- Front cross member of a small CNC mill's rising gantry. It holds two spring leaves, each with a guide block at its outer end.
- Datum: beam's middle; x sideways, y rearward from the leaves' back, z up from the guide blocks' centre (mm).
- Leaves: 1 thick, 24 high, from x ±10 to ±130, with 5 x 3.2 slots at x ±18 and ±38 for setting the blocks sideways.
- Each leaf must be free from x ±48 outward and able to move 2 toward the beam.
- Block screw heads, 5.6 across and 2.4 high, stand behind the leaves at x ±106 and ±126, z ±7.5.
- Side plates close the ends at x ±132. Their screw holes lie at y 7 and 29, z -33, 0 and 33.
- Room: y 0 to 50, z ±45.
- Load: up to 50 N from each leaf. The lifted mass should stay low.
- One needed this year.

A light, straight bar is wanted that takes wood screws anywhere. A 264 mm length of planed pine, 38 x 80 mm, does that at about 0.4 kg.

The leaves lie flat on the front face and are screwed near the middle. From x 48 outward, a pocket 2 mm deep gives them their movement. It runs out past the beam's ends, so the leaf tips are free. The pocket is 40 mm high with 10.5 mm corners. Across the 24 mm leaf its inner edge is then straight to within 0.3 mm, and the leaf bends along a clean line.

Behind each block screw a hole of 8 mm goes 2.5 mm deeper. A 5.6 mm head shifted 1 mm in the slots still fits, and at full movement it stops 0.1 mm short of the floor.

Six pilot holes in each end take the side plate's screws. The pockets are milled after sawing.

The model, in OpenSCAD:

```openscad
// Front beam. The origin is the middle of its length and thickness, on its underside; the brief's datum lies at y -19, z 40 here.

$fn = 96;

TIMBER_T = 38;
EDGE_R = 1;
BLOCK_ACROSS = 20;
BLOCK_C = [21.7, 15];
Z_RAIL_X = 116;
BEAM_H = 80;
BEAM_HALF = 132;
SIDE_T = 3;
LEAF_T = 1;
LEAF_ROOT = 48;
LEAF_SCREW_X = [18, 38];
LEAF_POCKET_W = 40;
LEAF_POCKET_R = 10.5;
LEAF_FLOAT = 2;
LEAF_HEAD_D = 8;
LEAF_HEAD_DEPTH = 2.5;
SIDE_SCREW_PITCH = 22;
SIDE_SCREW_ROW = 33;
SIDES = [1, -1];
PILOT_D = 2;
eps = 0.01;

module rounded_rectangle(width, height, r) {
    offset(r) square([width - 2 * r, height - 2 * r], center = true);
}

// A hole that goes down from the origin.
module bore(d, depth) {
    translate([0, 0, -depth]) cylinder(d = d, h = depth + eps);
}

// Pilot hole for a wood screw of that length whose head lies start above the wood.
module pilot(length, start) {
    bore(PILOT_D, length - start + 1);
}

// Planed timber with eased edges.
module cross_timber(length, height) {
    translate([-length / 2, 0, height / 2])
        rotate([90, 0, 90])
            linear_extrude(length)
                rounded_rectangle(TIMBER_T, height, EDGE_R);
}

module leaf_screws() {
    for (s = SIDES, x = LEAF_SCREW_X)
        translate([s * x, -TIMBER_T / 2, BEAM_H / 2])
            rotate([90, 0, 0])
                pilot(19, LEAF_T);
}

module side_screws() {
    for (s = SIDES, i = SIDES, j = [-1, 0, 1])
        translate([s * BEAM_HALF, i * SIDE_SCREW_PITCH / 2 - LEAF_T, BEAM_H / 2 + j * SIDE_SCREW_ROW])
            rotate([0, s * 90, 0])
                pilot(25, SIDE_T);
}

// They leave the leaves room to bend, and run out past the beam's ends.
module leaf_pockets() {
    length = BEAM_HALF + LEAF_POCKET_R + 2 - LEAF_ROOT;
    for (s = SIDES)
        translate([s * (LEAF_ROOT + length / 2), -TIMBER_T / 2 + LEAF_FLOAT, BEAM_H / 2])
            rotate([90, 0, 0])
                linear_extrude(LEAF_FLOAT + eps)
                    rounded_rectangle(length, LEAF_POCKET_W, LEAF_POCKET_R);
}

module leaf_head_holes() {
    for (s = SIDES, i = SIDES, j = SIDES)
        translate([s * Z_RAIL_X + i * BLOCK_ACROSS / 2, -TIMBER_T / 2 + LEAF_FLOAT, BEAM_H / 2 + j * BLOCK_C[1] / 2])
            rotate([90, 0, 0])
                bore(LEAF_HEAD_D, LEAF_HEAD_DEPTH);
}

difference() {
    cross_timber(2 * BEAM_HALF, BEAM_H);
    leaf_screws();
    side_screws();
    leaf_pockets();
    leaf_head_holes();
}
```
